Three of these hold a resolver's stator in a motor, 18,000 a year. While they are loose, the stator must turn freely, so that its zero can be set; tightened, they must keep it there under vibration.

Datum: the motor's axis and the top of the stator's rim. The rim is 36.8 across; a round body of 32 rises from it, which leaves a ledge 2.4 wide. Each clamp sits on a post 7 mm across, 22.5 from the axis, with an M3 thread. The post's top, level with the collar round the stator, is 0.15 below the rim. The screw is set to 0.6 kN.

There are 11 mm free above the rim, screw head included. The place is dry and may reach 130 °C.

The ledge is only 2.4 wide, so the clamp needs a straight front edge that reaches well in without touching the body. It extends 6 mm inward from its screw, to 16.5 from the axis: 1.9 on the ledge and 0.5 clear of the body, which can therefore turn.

Because the rim stands 0.15 proud, the clamp always presses on it and never just on the post. With the post's edge 3.5 behind the screw and the rim's edge 4.1 in front, 600 N gives about 600 x 3.5 / 7.6 = 280 N on the rim.

That bends the plate by 1,130 N mm across the hole, where 5.6 x 2.5 mm remain: 195 MPa, well within S355. So it is 2.5 thick and 9 wide, with a 3.4 hole.

It stays flat, without a bend, and is pierced and blanked in two stations, tumbled and zinc plated.

The model, in build123d:

```python
"""Resolver clamp.

The origin is on the screw's axis, 22.5 from the motor's, at the clamp's underside, which lies on the rim; -x points to the motor's axis, z up from the rim."""

from build123d import *

CLEAR = {3: 3.4, 4: 4.5, 5: 5.5, 8: 9}  # ISO 273, medium
CLAMP_W = 9
CLAMP_REACH = 6
CLAMP_T = 2.5


def outline(points, plane=Plane.XY):
    """A closed outline through (x, y) or (x, y, corner radius)."""
    with BuildSketch(plane) as sketch:
        with BuildLine():
            Polyline(*[p[:2] for p in points], close=True)
        make_face()
        for x, y, radius in (p for p in points if len(p) > 2):
            fillet(sketch.vertices().sort_by_distance((x, y, 0))[0], radius)
    return sketch.sketch


CLAMP_OUTLINE = [(CLAMP_W / 2, CLAMP_W / 2, 3), (-CLAMP_REACH, CLAMP_W / 2, 1), (-CLAMP_REACH, -CLAMP_W / 2, 1), (CLAMP_W / 2, -CLAMP_W / 2, 3)]

with BuildPart() as clamp:
    with BuildSketch():
        add(outline(CLAMP_OUTLINE))
        Circle(CLEAR[3] / 2, mode=Mode.SUBTRACT)
    extrude(amount=CLAMP_T)

result = clamp.part
```
